- Closes the end of a compressor's cast oil tank. It comes off only for work on the bearings and pipes inside.
- Datum: centre of the opening, y sideways, z up. The opening has eight sides, 284 mm wide and 264 high, and bows inward to stay 24 mm from each screw's centre.
- The tank's flat flange has eight M12 threads at (±151, ±55) and (±78, ±135).
- Pressure is up to 15 bar on about 70,000 mm² inside the seal, with oil at about 80 °C. Leaks are not acceptable.
- The tank's floor is at z = -124, and it must drain through a G1/2 plug here. A G1/4 plug goes in the air space at the top.
- The ground is at z = -158.
- Plant rooms are damp and cold in winter. We build 3,000 a year.

At 15 bar the cover carries 70,000 x 1.5 = 105 kN, or 13 kN a screw. A flat plate does that without a pattern, so I laser cut it from S355, grind both faces and zinc plate it.

It is 19 mm thick. Taken as a disc resting freely at 156 mm radius, it sees 1.24 x 1.5 x 156² / 19² = 125 MPa, well under half the steel's yield.

An O-ring of 4 mm cord lies in a groove 3.1 deep, so it is squeezed by 0.9 mm. The groove passes inside all the screws, which then need no seals, and keeps 5.6 mm of land to their holes.

The outline is an eight-sided plate, 308 mm high. At the four side screws it would leave only 10 mm outside the holes, so lugs of 22 mm radius make that 15.

The drain hole is centred at z = -118. Its lowest edge lies about 3.5 mm under the tank's floor, so the floor runs dry. About 4.5 mm of oil stays in the opening, which reaches lower.

The model, in FreeCAD:

```python
"""Sump cover."""

import math

import FreeCAD as App
import Part
from FreeCAD import Vector

G14 = (13.157, 1.337)
G12 = (20.955, 1.814)
M12_CLEAR = 13.5
PX = Vector(1, 0, 0)
EDGE_BREAK = 0.4  # on machined edges that a hand meets
CORD_GROOVE_W = 5.2
CORD_GROOVE_DEEP = 3.1
BACK_T = 19
BACK_OUTLINE = [(168, 70), (88, 154)]
BACK_OPENING = [(142, 60), (73, 132)]
BACK_LUG_ROOT = 2  # the chamfer mill runs through these corners
BACK_SCREWS = [(sy * y, sz * z) for y, z in [(151, 55), (78, 135)] for sy in (1, -1) for sz in (1, -1)]
BACK_EAR, BACK_LUG_R, BACK_SEAL_OUT, BACK_PORT_Z = 24, 22, 9, 118


def all_round(quarter):
    """The arcs of one quarter, mirrored into the other three."""
    half = quarter + [(Vector(0, -c.y, c.z), r) for c, r in reversed(quarter)]
    return half + [(Vector(0, -c.y, -c.z), r) for c, r in half]


def rounded(arcs):
    """The face inside a counterclockwise run of tangent arcs, each (centre, radius).

    A radius below 0 makes a hollow arc. Neighbours of equal radius are joined by a line, others touch.
    """
    joints = []
    for (a, ra), (b, rb) in zip(arcs, arcs[1:] + arcs[:1]):
        way = (b - a).normalize()
        if ra == rb:
            out = way.cross(PX)
            joints.append((a + out * ra, b + out * rb))
        else:
            touch = a + way * (ra if ra > rb else -ra)
            joints.append((touch, touch))

    edges = []
    for i, (centre, radius) in enumerate(arcs):
        start = joints[i - 1][1]
        end, following = joints[i]
        middle = centre + (start + end - centre * 2).normalize() * abs(radius)
        edges.append(Part.Arc(start, middle, end).toShape())
        if radius == arcs[(i + 1) % len(arcs)][1]:
            edges.append(Part.LineSegment(end, following).toShape())
    return Part.Face(Part.Wire(edges))


def beside(p, q, inset, centre, reach, side):
    """The point inset to the left of the line p-q and reach from centre, on ahead (side 1) or behind (-1)."""
    way = (q - p).normalize()
    start = p + PX.cross(way) * inset
    foot = start + way * (centre - start).dot(way)
    return foot + way * (side * math.sqrt(reach**2 - (centre - foot).Length**2))


def back_outline():
    (y1, z1), (y2, z2) = BACK_OUTLINE
    turn = math.atan2(y1 - y2, z2 - z1)
    corner_1 = Vector(0, y1 - 8, z1 - 8 * math.tan(turn / 2))
    corner_2 = Vector(0, y2 - 8 * math.tan(math.pi / 4 - turn / 2), z2 - 8)

    lug = Vector(0, *BACK_SCREWS[0])
    reach = BACK_LUG_R + BACK_LUG_ROOT
    root_1 = beside(Vector(0, y1, -z1), Vector(0, y1, z1), -BACK_LUG_ROOT, lug, reach, -1)

    # the other root lies between the lug and the rounded corner
    apart = (corner_1 - lug).Length
    way = (corner_1 - lug).normalize()
    along = (reach**2 - (8 + BACK_LUG_ROOT) ** 2 + apart**2) / (2 * apart)
    root_2 = lug + way * along + way.cross(PX) * math.sqrt(reach**2 - along**2)

    return rounded(all_round([
        (root_1, -BACK_LUG_ROOT),
        (lug, BACK_LUG_R),
        (root_2, -BACK_LUG_ROOT),
        (corner_1, 8),
        (corner_2, 8),
    ]))


def back_opening(grow=0):
    (y1, z1), (y2, z2) = BACK_OPENING
    p0, p1, p2, p3 = Vector(0, y1, -z1), Vector(0, y1, z1), Vector(0, y2, z2), Vector(0, -y2, z2)
    ear_1, ear_2 = Vector(0, *BACK_SCREWS[0]), Vector(0, *BACK_SCREWS[4])
    reach = BACK_EAR + 12
    return rounded(all_round([
        (beside(p0, p1, 12, ear_1, reach, -1), 12 + grow),
        (ear_1, -BACK_EAR + grow),
        (beside(p1, p2, 12, ear_1, reach, 1), 12 + grow),
        (beside(p1, p2, 12, ear_2, reach, -1), 12 + grow),
        (ear_2, -BACK_EAR + grow),
        (beside(p2, p3, 12, ear_2, reach, 1), 12 + grow),
    ]))


BACK_HOLES = [((0, BACK_PORT_Z), G14[0]), ((0, -BACK_PORT_Z), G12[0]), *[(at, M12_CLEAR) for at in BACK_SCREWS]]

cover = back_outline().extrude(PX * BACK_T)
cover = cover.makeChamfer(EDGE_BREAK, [e for e in cover.Edges if e.BoundBox.XLength < BACK_T / 2])

groove = back_opening(BACK_SEAL_OUT + CORD_GROOVE_W / 2).extrude(PX * CORD_GROOVE_DEEP)
groove = groove.cut(back_opening(BACK_SEAL_OUT - CORD_GROOVE_W / 2).extrude(PX * CORD_GROOVE_DEEP))
cover = cover.cut(groove)

for at, d in BACK_HOLES:
    cover = cover.cut(Part.makeCylinder(d / 2, BACK_T, Vector(0, *at), PX))

result = cover
Part.show(result)
```
